Top and bottom of the instrument case should be one part, 200 a year. It closes the case, comes off for yearly calibration and must be earthed through its fixings.

Datum: centre of the case.

- Cross rails: tops at height 65.5. Their heads end 130.4 mm from the centre lengthwise; behind them is a free gap to 128.7, down to height 59.7. A supporting rib lies at 117.
- Side walls: 320 mm apart, inside to inside. Spacers with M3 threads end 169 mm out, at height 49, ±123 lengthwise. A ledge on the wall lies at height 38.1.
- End pieces begin 132 mm from the centre lengthwise.
- Load: another instrument on top, 16 N on each of four feet at (±150, ±115).

Users wipe it with alcohol, and it is the most visible surface.

A large, nearly flat panel that gets leaned on needs stiffness more than lightness. I use 1 mm DC01 steel, three times as stiff as aluminium of that thickness, at about 0.8 kg. It is laser cut, folded and powder coated, with the screw seats masked so that toothed washers reach bare metal.

Skirts fold down 28 mm at the sides. Their inner faces rest on the spacers at 169 mm, and their edges stop 0.4 mm above the wall's ledge. Each has two 4 mm holes for M3 screws, which leaves play for folding error. The skirts are 263.2 mm long, 0.4 mm clear of the end pieces.

The ends turn down 6 mm into the gap behind the rail heads. They stiffen the edge and locate the cover lengthwise. Slots 1.5 mm wide part them from the sides, so the folds do not tear. The feet of a stacked unit land over the rail ribs, not on open sheet.

CAD program (CadQuery, mm):

```python
"""Cover."""

import cadquery as cq

DEPTH = 280
HEIGHT = 133
INSIDE = 320
TRIM_IN = 8
CORNER_R = 2.5
COVER_W, COVER_T, COVER_L, COVER_END, COVER_RELIEF = 340, 1, DEPTH - 2 * TRIM_IN - 0.8, 10, 1.5
SKIRT_Z = 38.5
TUCK = 6
PILLAR_Y = 123
PILLAR_Z = 49
SKIRT_HOLE = 4

span = DEPTH - 2 * COVER_END

cover = (
    cq.Workplane("XY", origin=(0, 0, SKIRT_Z))
    .box(COVER_W, COVER_L, HEIGHT / 2 - SKIRT_Z, centered=(True, True, False))
    .edges("|Y and >Z")
    .fillet(CORNER_R)
    .faces("<Z or |Y")
    .shell(-COVER_T)
)

relief = (
    cq.Workplane("XY")
    .pushPoints([(0, span / 2), (0, -span / 2)])
    .box(INSIDE + COVER_RELIEF, 2 * (CORNER_R + COVER_T), HEIGHT, centered=(True, True, False))
)

ends = (
    cq.Workplane("XY", origin=(0, 0, HEIGHT / 2 - TUCK))
    .box(INSIDE - COVER_RELIEF, span, TUCK, centered=(True, True, False))
    .edges("|X and >Z")
    .fillet(CORNER_R)
    .faces("<Z or |X")
    .shell(-COVER_T)
)

holes = (
    cq.Workplane("YZ")
    .pushPoints([(PILLAR_Y, PILLAR_Z), (-PILLAR_Y, PILLAR_Z)])
    .circle(SKIRT_HOLE / 2)
    .extrude(COVER_W, both=True)
)

result = cover.cut(relief).union(ends).cut(holes)
```
